Inside the column of a hi-hat stand, a long return spring stands on an adjustable seat. That seat is your part. The player moves it up and down by 29 mm with a slider outside the tube.

Datum: the axis of the slider's M6 key screw, which enters through a 6.5 mm slot in the tube.
- Tube bore: 23 mm. A 7 mm rod runs through the middle.
- The screw reaches about 7 mm into your part and clamps it and the slider on the tube's wall. An M5 pin, 10.5 mm above it, reaches 4.5 mm in.
- A plastic rod bush, with a body of 9.9 mm by 4.5 mm and a 15.5 × 2 mm flange, carries the spring on its flange. The flange's underside is 14 mm above datum.
- A nylon sleeve, 18 mm outside, 16 mm bore and 273 mm long, stands at the same level round the flange. Your part must hold it upright.

The spring pushes down with up to 147 N. Greased, indoors, seen only as a small strip through the slot, above the slider. 20,000 a year.

The part has to pass 147 N from the spring into the tube's wall and hold a tall sleeve straight. I turn it from free-cutting steel 11SMnPb30 and blacken it, since only a small strip shows through the slot, and black is inconspicuous there.

At 22.6 mm it slides in the 23 mm tube. The 10 mm bore takes the bush. Above it, a counterbore of 17.9 mm, 10 mm deep, grips the 18 mm sleeve by a light press, and its floor carries the bush's flange.

The M6 thread has 6.3 mm of wall. With friction of 0.15 on both sides of the tube's wall, the screw must pull 147 / 0.3 = 490 N, which takes about 0.6 N m on the key. The pin's hole is 5.3 mm, so the M5 pin enters freely and keeps collar and slider in line.

The overall height of 31 mm holds screw, pin and sleeve seat above one another.

CAD program (FreeCAD, mm):

```python
"""Pin collar. z = 0 is its underside; the key screw's axis, the datum, lies at z = 7. Names in _Z are heights above the stand's floor."""

import FreeCAD as App
import Part
from FreeCAD import Vector

GUIDE_FLANGE = 2
SPRING_Z = 294
PIN_COLLAR_D, PIN_COLLAR_BORE, PIN_COLLAR_Z, PIN_COLLAR_H = 22.6, 10, 271, 31
SPRING_SLEEVE_D = 18
SPRING_SLEEVE_Z = SPRING_Z - GUIDE_FLANGE
SLEEVE_SEAT_D = SPRING_SLEEVE_D - 0.1
M5_CLEAR = 5.3  # ISO 273 fine, for the slider pin in the pin collar
SLIDER_Z = 278
SLIDER_PIN = 10.5

collar = Part.makeCylinder(PIN_COLLAR_D / 2, PIN_COLLAR_H)
top_edges = [e for e in collar.Edges if e.CenterOfMass.z > PIN_COLLAR_H - 0.01]
collar = collar.makeChamfer(0.3, top_edges)

bore = Part.makeCylinder(PIN_COLLAR_BORE / 2, PIN_COLLAR_H + 2, Vector(0, 0, -1))
seat = Part.makeCylinder(
    SLEEVE_SEAT_D / 2,
    PIN_COLLAR_H - (SPRING_SLEEVE_Z - PIN_COLLAR_Z) + 1,
    Vector(0, 0, SPRING_SLEEVE_Z - PIN_COLLAR_Z),
)
collar = collar.cut(bore).cut(seat)

# M6 thread, open into the bore
tapped = Part.makeCylinder(
    6 / 2,
    PIN_COLLAR_D,
    Vector(0, -PIN_COLLAR_D, SLIDER_Z - PIN_COLLAR_Z),
    Vector(0, 1, 0),
)
pin_hole = Part.makeCylinder(
    M5_CLEAR / 2,
    PIN_COLLAR_D,
    Vector(0, -PIN_COLLAR_D, SLIDER_Z + SLIDER_PIN - PIN_COLLAR_Z),
    Vector(0, 1, 0),
)

result = collar.cut(tapped).cut(pin_hole)
Part.show(result)
```
